A switch housing in a rack console needs a removable top and front that also shield and earth it. Datum: middle of the housing's rear face, at its floor's underside; x sideways, y forward, z up, in mm.

The housing offers:
- side walls with inner faces at x ±202.3; M3 screws at z 31.5, y 20, 85, 150 and 215;
- a rear ledge 12 deep with its top at z 38.9; seven screws along y 7.5, at x -178, -128, -97, -28, 41, 110 and 178;
- a front lip with its outer face at y 235.8, up to z 12.5; screws at x ±60 and ±175, z 7.5.

Other limits:
- Rail flanges lie above, from z 40.4 to 41.9, and nothing may stand higher; M3 screws come down through them at x ±196, y 28 and 210.
- Drawer cables leave through the front at x 150, z 24.5, in a grommet for a 14 hole.
- A tongue of the housing's floor runs out forward under the cover's front wall at x 108 to 132, with its top at z 1.2.
- Indoor air, no fan. Yearly need: 3,000.

I make the cover from 1.2 mm galvanised steel, punched and given three bends: two side skirts and a front wall. Its roof rests on the rear ledge and ends 0.3 mm below the rail flanges.

The skirts are 14 mm deep and go inside the housing's walls with 0.3 mm a side, room for the scatter of two bent pieces. They carry tapped collars, so the side screws enter from outside. The roof has four more collars for the rail screws.

Screws into the rear ledge are countersunk, because 2.4 mm pan heads would stand 0.6 mm above the height limit. The front wall overlaps the lip and takes four plain screw holes, with space for toothed washers that bite to bare metal. The seams stay uncoated for the same earth path.

CAD program (OpenSCAD, mm):

```openscad
// Cover. The origin lies 1.5 below the housing's floor, so each z here is 1.5 more than from the brief's datum.

$fn = 96;

SIDES = [1, -1];

T = 1.2;
RAIL_T = 1.5;
M3 = 3;
M3_CLEAR = 3.4;
SINK_HOLE = 3.6;
SINK_D = 5.1;
COLLAR_H = 1.1;
GAP = 0.2;
NEST = 0.3; // between bent pieces that lie one in the other; those faces are left bare of the coat
HEIGHT = 43.4;
CASE_X = 203.5;
CASE_L = 237;
CASE_Z = RAIL_T;
CASE_TOP = HEIGHT - RAIL_T - NEST;
COVER_X = CASE_X - T - NEST;
SKIRT_H = 14;
GROMMET_XZ = [150, 26];
GROMMET_D = 14;
CASE_SCREW_XY = [for (s = SIDES, y = [28, 210]) [s * 196, y]];
COVER_SCREW_XZ = [for (x = [-175, -60, 60, 175]) [x, 9]];
RETURN_SCREW_XY = [for (x = [-178, -128, -97, -28, 41, 110, 178]) [x, 7.5]];
SKIRT_SCREW_YZ = [for (y = [20, 85, 150, 215]) [y, 33]];

skirt = CASE_TOP - SKIRT_H;
back = CASE_Z + T + GAP;
eps = 0.01;

// Rectangle over the spans x and y, with its top right corner rounded
module bend(x, y, r) {
    hull() {
        translate([x[0], y[0]]) square([x[1] - x[0], y[1] - y[0] - r]);
        translate([x[0], y[0]]) square([x[1] - x[0] - r, y[1] - y[0]]);
        translate([x[1] - r, y[1] - r]) circle(r);
    }
}

// Rectangle from -x to x, with both top corners rounded
module double_bend(x, y, r) {
    hull()
        for (m = [0, 1])
            mirror([m, 0]) bend([0, x], y, r);
}

// Roof with a skirt on each side
module sides() {
    translate([0, CASE_L - 2 * T, 0])
        rotate([90, 0, 0])
            linear_extrude(CASE_L - 4 * T)
                difference() {
                    double_bend(COVER_X, [skirt, CASE_TOP], 2 * T);
                    double_bend(COVER_X - T, [skirt - eps, CASE_TOP - T], T);
                }
}

// Roof with the front wall (named rear here)
module rear() {
    rotate([90, 0, 90])
        linear_extrude(2 * (COVER_X - 2 * T), center = true)
            difference() {
                bend([0, CASE_L], [back, CASE_TOP], 2 * T);
                bend([-eps, CASE_L - T], [back - eps, CASE_TOP - T], T);
            }
}

// Hole in the front wall
module rear_hole(xz, d) {
    translate([xz[0], CASE_L + eps, xz[1]])
        rotate([90, 0, 0])
            cylinder(h = 2 * T, d = d);
}

// Countersunk hole, 90 degrees, down from z = 0
module countersink() {
    sink = (SINK_D - SINK_HOLE) / 2;
    translate([0, 0, -T - eps])
        cylinder(h = T + 2 * eps, d = SINK_HOLE);
    translate([0, 0, -sink])
        cylinder(h = sink + eps, r1 = SINK_HOLE / 2, r2 = SINK_D / 2 + eps);
}

module cover() {
    difference() {
        union() {
            sides();
            rear();

            // Collars of the extruded holes
            for (p = CASE_SCREW_XY)
                translate([p[0], p[1], CASE_TOP - T - COLLAR_H])
                    cylinder(h = COLLAR_H + T / 2, d = M3 + T);
            for (s = SIDES, p = SKIRT_SCREW_YZ)
                translate([s * (COVER_X - T - COLLAR_H), p[0], p[1]])
                    rotate([0, s * 90, 0])
                        cylinder(h = COLLAR_H + T / 2, d = M3 + T);
        }

        // Screw holes and grommet hole in the front wall
        for (p = COVER_SCREW_XZ)
            rear_hole(p, M3_CLEAR);
        rear_hole(GROMMET_XZ, GROMMET_D);

        // Countersinks along the rear edge of the roof
        for (p = RETURN_SCREW_XY)
            translate([p[0], p[1], CASE_TOP])
                countersink();

        // Extruded and tapped holes; an M3 breaks before its 2.3 of thread strips
        for (p = CASE_SCREW_XY)
            translate([p[0], p[1], CASE_TOP - T - COLLAR_H - eps])
                cylinder(h = T + COLLAR_H + 2 * eps, d = M3);
        for (p = SKIRT_SCREW_YZ)
            translate([0, p[0], p[1]])
                rotate([0, 90, 0])
                    cylinder(h = 2 * (COVER_X + eps), d = M3, center = true);
    }
}

cover();
```
